Fingers turn a column's outlet tap with this part, and its direction tells the user from a distance whether the tap is open. It sits in a 6.0 mm hole straight through the 14 mm round head of a PTFE plug, with a counterbore 7.0 mm wide and 1 mm deep at one mouth, and must stay put under up to 0.25 N·m about the plug's axis. The glass barrel's end face lies 10 mm from the hole's centre line; solvent splashes and drying at 90 °C occur, and 3,000 a year are needed.

A straight bar through the head shows its direction and gives two fingers a couple. At 43 mm long its end knobs are centred 38 mm apart, so 0.25 N·m takes 250 / 38 = 6.6 N on each.

The bar must enter from one side, so the knobs are 5.8 mm and pass the 6 mm hole. The 13 mm long hub is 6.1 mm, a 0.1 mm press fit. A 6.8 mm shoulder lands in the counterbore and centres the bar.

Polypropylene bears the splashes and the drying heat. I turn it from rod, because a solid moulding this thick would sink and spoil the hub's fit.

Between hub and knobs the arms narrow to 5.2 mm. Bending there is 6.6 N × 8 mm / 13.8 mm³ = 3.8 MPa, low for polypropylene. The bar stays within 3.4 mm of its centre line, well clear of the glass.

The part in CadQuery (millimetres):

```python
"""Handle."""

import cadquery as cq

BLEND_R = 3
HEAD_D = 14
HANDLE_L, KNOB_D, KNOB_L, SHANK_D, STOP_D, HUB_TAPER_L = 43, 5.8, 5, 5.2, 6.8, 4
HANDLE_HOLE, HANDLE_PRESS = 6, 0.1
STOP_Z = 6
HUB_D, KNOB_Z = HANDLE_HOLE + HANDLE_PRESS, HANDLE_L / 2 - KNOB_L
ARM = [(KNOB_D / 2, HANDLE_L / 2, 0.8), (KNOB_D / 2, KNOB_Z, 0.5), (SHANK_D / 2, KNOB_Z - 0.5, 0.5),
       (SHANK_D / 2, HEAD_D / 2 + HUB_TAPER_L, BLEND_R)]
HANDLE_OUT = [*[(r, -z, radius) for r, z, radius in ARM], (HUB_D / 2, -HEAD_D / 2), (HUB_D / 2, STOP_Z),
              (STOP_D / 2, STOP_Z), (STOP_D / 2, HEAD_D / 2), *ARM[::-1]]


def half_section(profile):
    """The face between a profile and its axis."""
    points = [(0, profile[0][1]), *[p[:2] for p in profile], (0, profile[-1][1])]
    half = cq.Sketch().polygon(points + points[:1])
    for r, z, radius in (p for p in profile if len(p) == 3):
        half = half.vertices(cq.selectors.NearestToPointSelector((r, z, 0))).fillet(radius).reset()
    return half


handle = cq.Workplane("XZ").placeSketch(half_section(HANDLE_OUT)).revolve(360, (0, 0, 0), (0, 1, 0))

result = handle
```
